We need 1,500 bodies a year for the hollow motor in a robot joint. Positions run rearward from the gear section's rear face.

- Gear section: 85 mm bore, free from −4.5 mm; screw heads fill radius 34 to 41 from −9 to −5. Grease must stay on its side.
- Shaft seal 40×47×4, from −9 mm; front bearing 35×47×7, from −3.5 mm, bonded.
- Stator 69.95 mm diameter, 30 long, from 8.5 mm, bonded; windings, 65.5 mm across, stand out 4 mm at each end and their leads, up to 2 mm thick, leave at the rear.
- Rear cover: seats at 46.5 mm, spigot 69.99 mm and 3 mm long, six M3 screws and a 3 mm dowel on a 76 mm circle.
- Joint housing: a 102 mm bore that ends at a web with an 84 mm hole, its face at 5 mm. Twelve M4 screws on a 92 mm circle clamp everything to it; a 3 mm dowel lines up all three parts. Two scallops in the web's hole, 4.5 mm deep and a quarter turn to each side of the dowel, let the leads through as the motor slides in.

Two M3 screws from the front hold motor and gear together before fitting. The motor's heat must reach the housing.

Bearing, stator and gear must share an axis, so all their seats are turned in one piece of 6061, which also carries heat well.

A 5 mm flange is clamped between gear section and web. It takes the motor's heat straight into the housing, and holds the long screws' clearance holes, a reamed dowel hole and two M3 threads. In front of it, a spigot 0.01 mm under 85 mm centres the motor in the gear section; a groove there holds a 1 mm O-ring against grease. The seal sits in a 53 mm boss that stands forward inside the ring of screw heads.

The body is 82 mm outside, so it passes the web with 1 mm all round. That leaves a 6 mm wall round the stator, enough for M3 threads 9 mm deep. A step 1.25 mm high stops the stator at its depth. The bearing's seat has 0.02 mm of room for its bond. A notch 10 mm wide at the rear lets the leads out, in line with a scallop in the web.

The model, in build123d:

```python
"""Large motor case. z runs rearward from the joint's output; the gear section's rear face, from which the brief measures, is at z = 65."""

import math
from dataclasses import dataclass
from typing import NamedTuple
from build123d import *

LOCATE = 0.01  # off the diameter of each centring fit (H6/h5)
CASE_PLAY = 0.12  # of a drive in its housing
SEAT_BOND = 0.02  # added to the seat's diameter, round a ball bearing that a warm aluminium seat would let go
FRICTION_SHIM = 0.15  # thickness of the shims on the gear's output hub
LEAD = 0.5  # lead-in chamfer
EDGE = 0.3  # broken edge
SEAL_GAP = 2  # at a moving seam
THIN_O_RING = 1
GROOVE = (0.8, 1.4)  # depth and width of a groove that squeezes it by 20 %, in cords
DOWEL = 3
DOWEL_LENGTH = 8
PITCH = {2.5: 0.45, 3: 0.5, 4: 0.7, 5: 0.8, 6: 1, 8: 1, 16: 1.5}  # M8 and M16 are fine threads
CLEAR = {3: 3.4, 4: 4.5, 5: 5.5, 6: 6.6, 8: 9}


class Ring(NamedTuple):
    """A bought bearing or seal."""
    bore: float
    d: float
    width: float


class Bolts(NamedTuple):
    """A circle of screws."""
    d: float
    length: float
    count: int
    circle: float
    first: float = 0


@dataclass(frozen=True)
class Drive:
    """z runs from the seam at the output into the housing; x points to the housing's neck."""
    tag: str
    case_d: float
    spigot_d: float
    spigot_length: float
    neck_bore: float
    flange_recess: tuple  # diameter, depth
    hub_shoulder_d: float
    hub_fillet: float  # at the root of that shoulder; 0 leaves it to the tool's nose
    main_bearing: Ring
    roller_circle: float
    outer_clamp_d: float
    output_seal: Ring
    gear: str
    spline_d: float
    spline_width: float
    tooth_circle: float
    cup_length: float
    boss: tuple  # flexspline's diameter, thickness, bore
    motor_d: float
    rotor_seal: Ring
    front_bearing: Ring
    rear_bearing: Ring
    spring_waves: int  # of the wave spring that preloads it
    spring_free: float  # that spring's free height
    stator: Ring
    winding: float  # height of an end winding
    rotor_bore: float
    tube_seal: Ring
    tube_bearing: Ring
    shaft_flats: float
    brake_d: float
    brake_length: float
    encoder_d: float
    mount: Bolts
    tie: Bolts
    spline: Bolts
    flex: Bolts
    flange: Bolts
    cam: Bolts
    brake: Bolts
    radial: Bolts
    dowel_r: float
    motor_torque: float
    amps: float
    wire_d: float
    brake_torque: float
    rated: float
    peak: float

    bearing_z = property(lambda m: CASE_FRONT + m.output_seal.width + 1)
    seat_z = property(lambda m: m.flange_recess[1] - SEAL_GAP - m.spigot_length)
    hub_z = property(lambda m: m.bearing_z + PILOT)
    nose_z = property(lambda m: m.hub_z - FRICTION_SHIM)
    bearing_end = property(lambda m: m.bearing_z + m.main_bearing.width)
    case_joint = property(lambda m: m.bearing_end + CASE_PILOT)
    cup_z = property(lambda m: m.bearing_end + HUB_SHOULDER)
    hub_end = property(lambda m: m.cup_z + m.boss[1] - 0.5)
    spline_z = property(lambda m: m.cup_z + m.cup_length)
    motor_z = property(lambda m: m.spline_z + m.spline_width)
    motor_face = property(lambda m: m.motor_z + m.spline.d + 0.5)
    motor_joint = property(lambda m: m.motor_face + MOTOR_SPIGOT)
    mount_z = property(lambda m: m.motor_joint + MOTOR_FLANGE)
    mount_head_z = property(lambda m: m.mount_z + 2 * m.mount.d - m.mount.length)
    tie_head_z = property(lambda m: m.mount_z - TIE_TIP - m.tie.length)
    shaft_z = property(lambda m: m.motor_z)
    cam_z = property(lambda m: m.shaft_z - m.cam.length / 2)
    tube_seal_z = property(lambda m: m.cam_z - m.cam.d - 0.5)
    front_z = property(lambda m: m.motor_z + m.rotor_seal.width + LIP)
    floor_z = property(lambda m: m.front_z + m.front_bearing.width)
    stator_z = property(lambda m: m.floor_z + 1 + m.winding)
    stator_end = property(lambda m: m.stator_z + m.stator.width)
    shield_z = property(lambda m: m.stator_end + m.winding + 1 + MOTOR_PILOT)
    brake_z = property(lambda m: m.shield_z + LIP)
    rear_z = property(lambda m: m.brake_z - LIP - WAVE_SPRING - m.rear_bearing.width)
    brake_hub_z = property(lambda m: m.brake_z + 0.5)
    brake_end = property(lambda m: m.brake_z + m.brake_length)
    reader_z = property(lambda m: m.brake_end + 2)
    rotor_ring_z = property(lambda m: m.reader_z + (READER[2] - ENCODER_RING) / 2)
    output_ring_z = property(lambda m: m.rotor_ring_z + READER[2])
    roof_z = property(lambda m: m.reader_z + 2 * READER[2])
    roof_top = property(lambda m: m.roof_z + ROOF)
    tube_end = property(lambda m: m.roof_z + m.tube_bearing.width + EDGE)
    board_z = property(lambda m: m.roof_top + BOARD_POST)
    board_top = property(lambda m: m.board_z + BOARD_THICK)
    tube_d = property(lambda m: m.tube_bearing.bore)
    shaft_bore = property(lambda m: m.tube_seal.bore + (2 if m.tube_d > 15 else 1))
    wall_r = property(lambda m: (m.motor_d + m.stator.d) / 4)
    encoder_seat = property(lambda m: math.floor(m.shaft_flats - 0.5))
    reader_r = property(lambda m: m.encoder_d / 2 + READ_GAP + READER[1] / 2)
    saddle_x = property(lambda m: m.motor_d / 2 - 1)
    saddle_z = property(lambda m: m.brake_z + SADDLE_FLAT - SADDLE[0] / 2 - 0.5)
    band_r = property(lambda m: m.case_d / 2 + BAND_THICK)
    pass_d = property(lambda m: m.motor_d + 2)
    lead_way_r = property(lambda m: m.pass_d / 2 + LEAD_WAY[1] - LEAD_WAY[0] / 2)


CASE_FRONT = 0.5
PILOT, CASE_PILOT, MOTOR_PILOT = 2, 5, 3  # of the flange in the inner ring, of the gear case in the bearing case, and of the end shield in the motor case
MOTOR_SPIGOT, MOTOR_FLANGE = 4.5, 5  # of the motor case, in the gear case and behind it
TIE_TIP = 0.8  # from the tips of the screws that tie a drive together to the housing's web
HUB_SHOULDER = 4.7  # from the main bearing's rear face to the flexspline
LIP = 1.5
WAVE_SPRING = 1
STATOR_RIM = 1.25
LEAD_NOTCH = 10
LEAD_WAY = (20, 4.5)  # diameter and depth of the two scallops that let a drive's leads through its housing's web
READER, READ_GAP = (22, 10, 4), 0.3
ENCODER_RING = 3
ROOF = 5
CARRIER_SCREWS, SHIELD_SCREWS, CARRIER_DOWEL = (25, 155, 205, 335), (0, 180), 60  # degrees, in the motor case's wall
BAND_THICK = 3.5
LARGE = Drive(
    "Large", case_d=102, spigot_d=90, spigot_length=14, neck_bore=74, flange_recess=(52, 4), hub_shoulder_d=56, hub_fillet=0.6,
    main_bearing=Ring(50, 80, 13), roller_circle=64, outer_clamp_d=70, output_seal=Ring(55, 63, 5),
    gear="high-torque cup component set 25, boss bored to 24, 87 N m at 2000 rpm, 140 N m mean, 204 N m peak",
    spline_d=85, spline_width=10, tooth_circle=63.5, cup_length=21.8, boss=(40, 5.3, 24),
    motor_d=82, rotor_seal=Ring(40, 47, 4), front_bearing=Ring(35, 47, 7), rear_bearing=Ring(30, 37, 4), spring_waves=4, spring_free=2.5,
    stator=Ring(51, 70, 30), winding=4, rotor_bore=40, tube_seal=Ring(21, 40, 7), tube_bearing=Ring(20, 27, 4),
    shaft_flats=27.5, brake_d=66, brake_length=13, encoder_d=44,
    mount=Bolts(4, 70, 12, 92, 15), tie=Bolts(3, 60, 2, 92, 90), spline=Bolts(4, 16, 12, 75), flex=Bolts(4, 16, 8, 32),
    flange=Bolts(5, 30, 8, 40, 22.5), cam=Bolts(3, 10, 4, 29), brake=Bolts(3, 12, 3, 57, 30), radial=Bolts(4, 12, 20, 102),
    dowel_r=20.5, motor_torque=2, amps=11.5, wire_d=2, brake_torque=2, rated=140, peak=204)
BOARD_THICK = 1.6
BOARD_POST = 2.5  # over the carrier's roof
SADDLE = (13, 9, 5)
SADDLE_FLAT = 17  # on the carrier's skirt, from its rim
OVER = Rot(180, 0, 0)


class Holes(NamedTuple):
    """Equal holes; each place's z points out of the metal. head: (d, depth) of a counterbore, or (d,) of a countersink."""
    name: str
    places: list
    kind: str  # drill, tap or ream
    d: float
    depth: float
    through: bool = False
    head: tuple = ()


def polar(r, angle):
    return r * math.cos(math.radians(angle)), r * math.sin(math.radians(angle))


def spots(points, z, up=True):
    return [Pos(x, y, z) * (Location() if up else OVER) for x, y in points]


def circle_of(bolts, z, up=True):
    return spots([polar(bolts.circle / 2, bolts.first + k * 360 / bolts.count) for k in range(bolts.count)], z, up)


def outline(*corners):
    """The points of a half section, from corners (r, z) or (r, z, chamfer)."""
    points = []
    for before, corner, after in zip(corners[-1:] + corners[:-1], corners, corners[1:] + corners[:1]):
        here, size = Vector(corner[:2]), corner[2] if len(corner) > 2 else 0
        points += [here + (Vector(other[:2]) - here).normalized() * size for other in (before, after)] if size else [here]
    return [(p.X, p.Y) for p, following in zip(points, points[1:] + points[:1]) if (following - p).length > 1e-6]


def half_section(*corners):
    """A face to revolve about z."""
    return Face(Wire.make_polygon([(r, 0, z) for r, z in outline(*corners)]))


def turned(*corners):
    return Solid.revolve(half_section(*corners), 360, Axis.Z)


def groove(r, z, cord, way):
    """An O-ring's groove about z in a shaft (way -1) or a bore (1) of radius r: mouth, floor, start and end."""
    return r, r + way * GROOVE[0] * cord, z - GROOVE[1] * cord / 2, z + GROOVE[1] * cord / 2


def cut_groove(mouth, floor, start, end):
    revolve(half_section((mouth, start), (floor, start), (floor, end), (mouth, end)), Axis.Z, mode=Mode.SUBTRACT)


def drilled_depth(holes):
    """How deep the drill's full diameter goes."""
    extra = {"drill": 0, "ream": 0.5, "tap": 3 * PITCH.get(holes.d, 0)}[holes.kind]
    return holes.depth + (0 if holes.through else extra)


def cut(*patterns):
    """Takes these holes out of the part that is being built."""
    for holes in patterns:
        r, deep = holes.d / 2, drilled_depth(holes)
        core = r - {"drill": 0, "ream": 0.1, "tap": PITCH.get(holes.d, 0) / 2}[holes.kind]
        if len(holes.head) == 2:
            mouth = [(holes.head[0] / 2, 0), (holes.head[0] / 2, -holes.head[1]), (r, -holes.head[1])]
        else:
            mouth = [(holes.head[0] / 2, 0), (r, r - holes.head[0] / 2)] if holes.head else [(r, 0)]
        step = [(core, -holes.depth), (core, -deep)] if deep > holes.depth else []
        point = (0, -deep if holes.through else -deep - core * math.tan(math.radians(20)))
        with Locations(*holes.places):
            add(turned((0, 0.2), (mouth[0][0], 0.2), *mouth, (r, -holes.depth), *step, point), mode=Mode.SUBTRACT)


def case_dowel(m):
    """One dowel clocks the gear case, the motor case and the housing."""
    return -m.mount.circle / 2, 0


def middle(ring):
    """The radius at which a ball bearing's rings part."""
    return (ring.bore + ring.d) / 4


def motor_case_section(m):
    """The boss of the rotor seal stands out between the heads of the circular spline's screws."""
    r, body, spigot, stator, seal = (m.case_d - CASE_PLAY) / 2, m.motor_d / 2, (m.spline_d - LOCATE) / 2, m.stator.d / 2, m.rotor_seal.d / 2
    seat, lip = (m.front_bearing.d + SEAT_BOND) / 2, middle(m.front_bearing) + 1
    return [(seal + 3, m.motor_z, EDGE), (seal + 3, m.motor_face), (spigot, m.motor_face, EDGE), (spigot, m.motor_joint), (r, m.motor_joint, EDGE), (r, m.mount_z, 1),
            (body, m.mount_z), (body, m.shield_z, EDGE), (stator, m.shield_z, LEAD),
            (stator, m.stator_z), (stator - STATOR_RIM, m.stator_z), (stator - STATOR_RIM, m.floor_z), (seat, m.floor_z, LEAD), (seat, m.front_z),
            (lip, m.front_z), (lip, m.front_z - LIP), (seal, m.front_z - LIP), (seal, m.motor_z, LEAD)]


def motor_groove(m):
    return groove(m.spline_d / 2, m.motor_joint - 1.7, THIN_O_RING, -1)


def in_wall(m, angles, z, up=True):
    """Places over the wall of the motor case."""
    return spots([polar(m.wall_r, angle) for angle in angles], z, up)


def motor_case_holes(m):
    start, thick = m.motor_joint, MOTOR_FLANGE
    return [Holes("long screws", circle_of(m.mount, start, False), "drill", CLEAR[m.mount.d], thick, True),
            Holes("tie screws", circle_of(m.tie, start, False), "tap", m.tie.d, thick, True),
            Holes("case dowel", spots([case_dowel(m)], start, False), "ream", DOWEL, thick, True),
            Holes("carrier and shield screws", in_wall(m, CARRIER_SCREWS + SHIELD_SCREWS, m.shield_z), "tap", 3, 9),
            Holes("carrier dowel", in_wall(m, [CARRIER_DOWEL], m.shield_z), "ream", DOWEL, (DOWEL_LENGTH - LIP) / 2)]


def lead_notch_floor(m):
    return m.stator_end + 0.5


m = LARGE

with BuildPart() as case:
    revolve(half_section(*motor_case_section(m)), Axis.Z)
    cut_groove(*motor_groove(m))
    with BuildSketch(Plane.XY.offset(lead_notch_floor(m))):
        Rectangle(LEAD_NOTCH, m.motor_d, align=(Align.CENTER, Align.MIN))
    extrude(amount=m.shield_z - lead_notch_floor(m), mode=Mode.SUBTRACT)
    cut(*motor_case_holes(m))

result = case.part
```
